A ceramic high-voltage insulator has to be sealed into a stainless housing that grows more than the ceramic when hot. This part is the link between them. All depths are from the housing's sealing face, which looks into the vacuum.

- **Housing:** 14 mm bore down to a step at 8 mm, then a 12 mm bore. The surface round the bore's mouth lies 1.2 mm deep. This joint is made last, from the front.
- **Insulator:** alumina, with a metallised band 10 mm across from 7.5 to 12.5 mm deep. Its shoulder, 11.5 mm across, lies from 6 to 7.5 mm and must be supported from below until it is joined.
- **Tightness:** 1e-11 mbar in front, 1 bar behind, no gas trapped on the vacuum side.
- **Heat:** repeated bakes from room temperature to 350 °C. The ceramic must not crack.
- **Number:** 1,500 a year.

Between 20 and 350 °C the housing's 14 mm bore outgrows the ceramic by about 14 x 330 x 10e-6 = 0.05 mm. A stiff steel ring would put that strain on the alumina. I use a thin cup of Kovar, which expands nearly like alumina, and let its wall bend.

The wall is 0.5 mm thick. It is fixed to the housing only at its rim, 6.3 mm above the floor, and this length can flex. It also keeps the heat of the rim weld away from the braze.

Under the floor, a neck with a 10.1 mm bore gives the ceramic's band 3 mm of braze length, floor included. The neck is 11.1 mm outside and passes the housing's 12 mm bore freely. The floor carries the insulator's shoulder in the furnace.

The cup is 13.9 mm across and 6.8 mm high. Standing on the housing's step, its rim comes level with the surface round the bore. The gap behind the wall opens to the air side. It is turned from bar.

The model, in OpenSCAD:

```openscad
// Outer cup. z = 0 is the underside of its floor, 8 mm below the housing's sealing face; +z points into the vacuum.

$fn = 96;
eps = 0.01;

KNIFE_FLOOR = 1.2;
SEAT_PLAY = 0.1;
BRAZE_GAP = 0.1;  // on the diameter
BAND_D = 10;
SEAL_D = 14;
SEAL_SEAT = 8;
SEAL_WALL = 0.5;
SEAL_LAP = 3;

module barrel(d, z0, z1) {
    translate([0, 0, z0])
        cylinder(d = d, h = z1 - z0);
}

// A thin cup on z = 0 with a neck under its floor.
module sealing_cup(outside, height, inside) {
    difference() {
        union() {
            barrel(outside, 0, height);
            barrel(inside + 2 * SEAL_WALL, SEAL_WALL - SEAL_LAP, eps);
        }
        barrel(outside - 2 * SEAL_WALL, SEAL_WALL, height + eps);
        barrel(inside, SEAL_WALL - SEAL_LAP - eps, height + eps);
    }
}

sealing_cup(
    outside = SEAL_D - SEAT_PLAY,
    height = SEAL_SEAT - KNIFE_FLOOR,
    inside = BAND_D + BRAZE_GAP
);
```
